Inside a bench cabinet, a shelf hangs on four clips, and each clip hooks into an upright like this one. It stands out from a corner post, close to the side panel.

Requirements:
- Held by a T-slot in the post: mouth 2.4 mm wide through a 1.5 mm lip, chamber 5.6 mm wide, bottom 3.9 mm below the post's face. It slides in from above, between corner mouldings 330 mm apart.
- From the slot's mid-plane there is 5.5 mm of room toward the goods and 6.5 mm toward the panel.
- Six shelf heights, 50 mm apart, centred on the length.
- The clip is 11 mm wide and 1 mm thick. It is tilted in, dropped onto a sill, and its tab then stands 9 mm above that sill behind the upright. Its heel bears on the upright's goods side, 11 mm below the sill.
- Load per clip: 50 N down, up to 8.5 mm out from the upright's middle.
- Dry air, wiped with detergent; 8,000 a year.

A T foot that must slide along a slot calls for a constant section, so the upright is extruded in 6063-T6 and only the clip slots are milled.

The foot is 5.2 mm wide and 2 thick, with 0.2 mm of play all round in the chamber. From it a 2 mm web stands 24 mm out of the post and ends in a lip 7 mm wide. The lip stiffens the free edge and stays inside the room on both sides.

Six slots of 13 x 6 mm at 50 mm pitch give the clip 1 mm at each side. Being 6 mm high, they leave 3 mm of the 9 mm tab behind solid web, which stops the clip from tipping out.

The load's couple is 425 N mm, or about 22 N at tab and heel. Some 12 mm from the post, that bends a 20 mm strip of web to about 20 MPa. The length is 329.4 mm, and the finish is anodised.

CAD program (build123d, mm):

```python
"""Upright."""

from build123d import *

SIZE = 400
FRAME = 35
OPENING = SIZE - 2 * FRAME
WALL = 1.5
T_WIDE = 5.6
T_DEEP = 3.9
UPRIGHT_W, UPRIGHT_T, SLOT, SLOT_PITCH, LEVELS = 24, 2, (13, 6), 50, 6
UPRIGHT_L = OPENING - 0.6


def rect(x0, y0, x1, y1, mode=Mode.ADD):
    with Locations(((x0 + x1) / 2, (y0 + y1) / 2)):
        Rectangle(abs(x1 - x0), abs(y1 - y0), mode=mode)


def upright_section():
    """A web with a T foot and a stiffening lip; x counts from the post's face."""
    with BuildSketch() as section:
        rect(-WALL - 0.2, -UPRIGHT_T / 2, UPRIGHT_W, UPRIGHT_T / 2)
        rect(0.2 - T_DEEP, 0.2 - T_WIDE / 2, -WALL - 0.2, T_WIDE / 2 - 0.2)
        rect(UPRIGHT_W - UPRIGHT_T, -3.5, UPRIGHT_W, 3.5)
    return section.sketch


with BuildPart() as part:
    extrude(upright_section(), UPRIGHT_L / 2, both=True)
    with BuildSketch(Plane.XZ), Locations((UPRIGHT_W / 2, 0)), GridLocations(0, SLOT_PITCH, 1, LEVELS):
        RectangleRounded(*SLOT, 1)
    extrude(amount=UPRIGHT_T, both=True, mode=Mode.SUBTRACT)

result = part.part
```
